Two of these carry a 5.3 kg electric motor on a customer's base, one along each side. Datum: the base plane, midway between this foot's two bolt holes; "inward" is towards the motor axis, which lies 50 mm inward and 62.8 mm up.

- Base bolts: two 7 mm holes, 80 mm apart along the axis.
- Motor: two flat pads 17.8 mm up. Each has an M5 thread 8.5 mm deep, 13.5 mm inward and 18 mm either side of the middle. Round each thread runs a groove, 8 to 11.7 mm in diameter and 1.2 mm deep, machined true to the motor bore.
- Keep at least 26 mm from the axis, clear of cooling fins.
- Load: 300 N belt pull in any direction, shared by two feet, 91.5 mm ahead of the middle.
- Hosed down outdoors; must fit either side of the motor.
- 60,000 a year.

The foot must put the bolt holes true to the motor bore, so it locates in the grooves and not by its screws. A ring round each screw hole, 11.62 mm outside and 0.8 mm high, enters the groove with 0.08 mm play.

An upward pull loads the front screw most: 150 × 91.5 / 36 + 75 = 456 N, little for an M5. The screws go in from below through a 5 mm web, their heads inside a hollow that also keeps the casting even.

At 60,000 a year I die cast it in A380 and mill the soles, saddle and rings. The sole is 98 mm long and 8 mm thick at the bolts. A 1 mm relief between its ends leaves two bearing areas, so the foot does not rock on its middle. A gusset joins the sole to the taller saddle. The shape is symmetrical end to end, so one casting serves both sides.

The part in OpenSCAD (millimetres):

```openscad
// Foot.

$fn = 96;

AXIS_H = 62.8;
FOOT_A = 100;
FOOT_B = 80;
FOOT_K = 7;
DRAFT = 1.5;
CORE_DRAFT = 3;
STOCK = 0.5;
WALL = 3;
PAD_AT = 45;
PAD_SPAN = 73;
PAD_PITCH = 36;
// Rings that enter the motor's grooves. PILOT_OD is the groove's; the ring is smaller by PILOT_PLAY
PILOT_OD = 11.7;
PILOT_ID = 8.6;
PILOT_H = 0.8;
PILOT_PLAY = 0.08;
SOLE_L = 98;
SOLE_IN = -13.5;
SOLE_OUT = 11.5;
SOLE_T = 8;
RELIEF_L = 50;
RELIEF_H = 1;
SADDLE_L = 60;
SADDLE_IN = -22;
SADDLE_H = AXIS_H - PAD_AT;
FOOT_SCREW_X = (PAD_SPAN - FOOT_A) / 2;
FOOT_SCREW_SEAT = SADDLE_H - 5;
SADDLE_SLOPE = atan2(10, 12);
eps = 0.01;

// Extrudes a rounded rectangle; edge rounds its top.
module pad(width, length, radius, amount, taper = 0, edge = 0) {
    inset = (amount - edge) * tan(taper) + edge / cos(taper);
    steps = 12;
    rim = edge > 0
        ? [for (i = [0 : steps])
            let (a = taper + (90 - taper) * i / steps)
            [radius - inset + edge * cos(a), amount - edge + edge * sin(a)]]
        : [[radius - inset, amount]];
    hull()
        for (x = [-1, 1], y = [-1, 1])
            translate([x * (width / 2 - radius), y * (length / 2 - radius), 0])
                rotate_extrude()
                    polygon(concat([[0, 0], [radius, 0]], rim, [[0, amount]]));
}

// Everything under the saddle's slope, less a depth square to it.
module under_slope(depth = 0) {
    size = 200;
    translate([SOLE_OUT, 0, SOLE_T])
        rotate([0, SADDLE_SLOPE, 0])
            translate([-size / 2, -size / 2, -size - depth])
                cube(size);
}

// The relief between the soles, and the room for the screw heads above it.
module foot_hollow() {
    intersection() {
        translate([(SADDLE_IN + SOLE_OUT) / 2, 0, -STOCK])
            pad(SOLE_OUT - SADDLE_IN - 2 * WALL + 1, SADDLE_L - 2 * WALL - 1, 3,
                FOOT_SCREW_SEAT + STOCK, CORE_DRAFT, edge = 0.6);
        under_slope(WALL);
    }
    rotate([90, 0, 90])
        linear_extrude(SADDLE_L, center = true)
            polygon([
                [-(RELIEF_L + 3) / 2, RELIEF_H - 2],
                [(RELIEF_L + 3) / 2, RELIEF_H - 2],
                [(RELIEF_L - 1) / 2, RELIEF_H],
                [-(RELIEF_L - 1) / 2, RELIEF_H]
            ]);
}

module gussets() {
    intersection() {
        translate([SOLE_IN + 1.7, 0, SOLE_T - 1])
            pad(2.4, FOOT_B + 8, 0.5, 10, DRAFT);
        translate([SADDLE_IN, 0, 0])
            rotate([90, 0, 90])
                linear_extrude(-SADDLE_IN)
                    polygon([
                        [-FOOT_B / 2 - 3, SOLE_T - 1],
                        [FOOT_B / 2 + 3, SOLE_T - 1],
                        [0, 27]
                    ]);
    }
}

module foot_casting() {
    difference() {
        union() {
            intersection() {
                translate([(SADDLE_IN + SOLE_OUT) / 2, 0, -STOCK])
                    pad(SOLE_OUT - SADDLE_IN, SADDLE_L, 1.2, STOCK + SADDLE_H + PILOT_H, DRAFT);
                under_slope();
            }
            translate([(SOLE_IN + SOLE_OUT) / 2, 0, -STOCK])
                pad(SOLE_OUT - SOLE_IN, SOLE_L, 1.2, SOLE_T + STOCK, DRAFT);
            gussets();
        }
        foot_hollow();
    }
}

module foot() {
    difference() {
        union() {
            intersection() {
                foot_casting();
                translate([-100, -100, 0])
                    cube([200, 200, SADDLE_H]);
            }
            for (y = [-1, 1] * PAD_PITCH / 2)
                translate([FOOT_SCREW_X, y, SADDLE_H - eps])
                    linear_extrude(PILOT_H + eps)
                        difference() {
                            circle(d = PILOT_OD - PILOT_PLAY);
                            circle(d = PILOT_ID);
                        }
        }
        for (y = [-1, 1] * FOOT_B / 2)
            translate([0, y, -1])
                cylinder(h = SADDLE_H + 2, d = FOOT_K);
        for (y = [-1, 1] * PAD_PITCH / 2)
            translate([FOOT_SCREW_X, y, -1])
                cylinder(h = SADDLE_H + PILOT_H + 2, r = 2.75);
    }
}

foot();
```
